- Air piston that drives a rotary table's pinion; two per unit, 6,000 a year.
- Bore: 8 mm, anodised aluminium, unlubricated air at up to 0.7 MPa on both ends.
- Pinion: 16 teeth, module 0.5, 20 degrees, shift 0.3, 6 wide, axis 6.3 from the bore's axis.
- Travel: 6.63 either way from the pinion's axis. The pinion's opening in the bore wall reaches 5.0 either side, and no seal or guide ring may enter it.
- A stop bolt on the bore's axis meets one end, 22.98 from the pinion's axis.
- Bought or separate items to carry: two O-rings 5.8 x 1.2, two split guide rings 7.94 x 6.3 x 1.4, and a magnet 3 x 5 facing away from the pinion, for a switch outside.
- Landing: 225 N on a tooth, 260 N on the bolt.
- Depth and roll must be held from the other end while the pinion is meshed.

With the bolt at 22.98 and 6.63 of travel, the piston is 2 x 16.35 = 32.7 long. The guide rings sit 12.45 from the middle and the O-rings 14.65. At full travel the inner ring edge is still 5.1 from the pinion's axis, just outside the opening.

Landings load the small teeth hard in clean, dry air, so I take 420 stainless. It is turned, milled, toothed and hardened to 52 HRC; then the grooves are ground. Thirteen tooth gaps cover the 190 degree swing.

The ends are 7.7 across, so only the 7.94 guide rings and the seals touch the bore. The seal grooves are 5.85 across: (8 - 5.85) / 2 = 1.075 of room squeezes the 1.2 cord by a tenth and keeps friction low.

The magnet lies in a cradle along the stroke. A flat round it keeps steel away from its poles. About 2.2 of metal remains between cradle and tooth roots. A slot in the end, parallel to the teeth, takes the gauge.

The model, in FreeCAD:

```python
"""Rack piston. Along x, with its teeth toward +y and its stop face toward +x."""

import math
import FreeCAD as App
import Part
from FreeCAD import Vector

LEAD_IN = 0.3  # chamfer on the piston's two ends
MODULE = 0.5
TEETH = 16
PRESSURE_ANGLE = 20
SHIFT = 0.3
RACK_GAPS = 13
PITCH_R = MODULE * TEETH / 2
RACK_PITCH = math.pi * MODULE
BORE_Y = 6.3
PISTON_L, PISTON_D, WAIST_D = 32.7, 7.7, 7
RACK_HALF, WAIST_RAMP = 11, 0.6
KEY_SLOT_L, KEY_SLOT_W, KEY_SLOT_DEPTH = 4.2, 1.5, 1.5  # in the far end, for the timing gauge's blade
GROOVE_W = 1.5
WEAR_GROOVE_X, WEAR_GROOVE_D = 12.45, 6.3
SEAL_GROOVE_X = 14.65
SEAL_GROOVE_D = 5.85
RACK_LINE = BORE_Y - PITCH_R - SHIFT * MODULE
MAGNET_D = 3
MAGNET_L = 5
CRADLE_Y, BACK_FLAT_Y, BACK_FLAT_L = 2.15, 1.6, 14

r, end, tips = PISTON_D / 2, PISTON_L / 2, RACK_LINE + MODULE
lean = math.tan(math.radians(PRESSURE_ANGLE))
root_half, mouth_half = RACK_PITCH / 4 - 1.25 * MODULE * lean, RACK_PITCH / 4 + MODULE * lean

half = [(end, 0), (end, r - LEAD_IN), (end - LEAD_IN, r)]
for x, d in ((SEAL_GROOVE_X, SEAL_GROOVE_D), (WEAR_GROOVE_X, WEAR_GROOVE_D)):
    half += [(x + GROOVE_W / 2, r), (x + GROOVE_W / 2, d / 2),
             (x - GROOVE_W / 2, d / 2), (x - GROOVE_W / 2, r)]
half += [(RACK_HALF, r), (RACK_HALF - WAIST_RAMP, WAIST_D / 2)]
points = [Vector(x, y, 0) for x, y in half] + [Vector(-x, y, 0) for x, y in reversed(half)]
profile = Part.Face(Part.makePolygon(points + points[:1]))
piston = profile.revolve(Vector(0, 0, 0), Vector(1, 0, 0), 360)

# Flat and tooth gaps
root = tips - 2.25 * MODULE
points = [Vector(-RACK_HALF, tips + r, -r), Vector(-RACK_HALF, tips, -r)]
for i in range(RACK_GAPS):
    x = (i - (RACK_GAPS - 1) / 2) * RACK_PITCH
    points += [Vector(x - mouth_half, tips, -r), Vector(x - root_half, root, -r),
               Vector(x + root_half, root, -r), Vector(x + mouth_half, tips, -r)]
points += [Vector(RACK_HALF, tips, -r), Vector(RACK_HALF, tips + r, -r)]
rack = Part.Face(Part.makePolygon(points + points[:1])).extrude(Vector(0, 0, 2 * r))
piston = piston.cut(rack)

# Flat and cradle for the magnet in the back
back_flat = Part.makeBox(BACK_FLAT_L, r, PISTON_D, Vector(-BACK_FLAT_L / 2, -BACK_FLAT_Y - r, -r))
piston = piston.cut(back_flat)

magnet_r, straight = MAGNET_D / 2, MAGNET_L / 2
diag = magnet_r * math.sqrt(0.5)
a = Vector(-straight - magnet_r, -CRADLE_Y, 0)
b = Vector(-straight, -CRADLE_Y - magnet_r, 0)
c = Vector(straight, -CRADLE_Y - magnet_r, 0)
d = Vector(straight + magnet_r, -CRADLE_Y, 0)
cradle = Part.Face(Part.Wire([
    Part.Arc(a, Vector(-straight - diag, -CRADLE_Y - diag, 0), b).toShape(),
    Part.LineSegment(b, c).toShape(),
    Part.Arc(c, Vector(straight + diag, -CRADLE_Y - diag, 0), d).toShape(),
    Part.LineSegment(d, a).toShape(),
])).revolve(Vector(0, -CRADLE_Y, 0), Vector(1, 0, 0), 360)
piston = piston.cut(cradle)

# Slot for the timing gauge, parallel to the teeth
w, h = KEY_SLOT_W / 2, (KEY_SLOT_L - KEY_SLOT_W) / 2
a, b = Vector(-end, w, -h), Vector(-end, w, h)
c, d = Vector(-end, -w, h), Vector(-end, -w, -h)
key_slot = Part.Face(Part.Wire([
    Part.LineSegment(a, b).toShape(),
    Part.Arc(b, Vector(-end, 0, h + w), c).toShape(),
    Part.LineSegment(c, d).toShape(),
    Part.Arc(d, Vector(-end, 0, -h - w), a).toShape(),
])).extrude(Vector(KEY_SLOT_DEPTH, 0, 0))
piston = piston.cut(key_slot)

result = piston
Part.show(result)
```
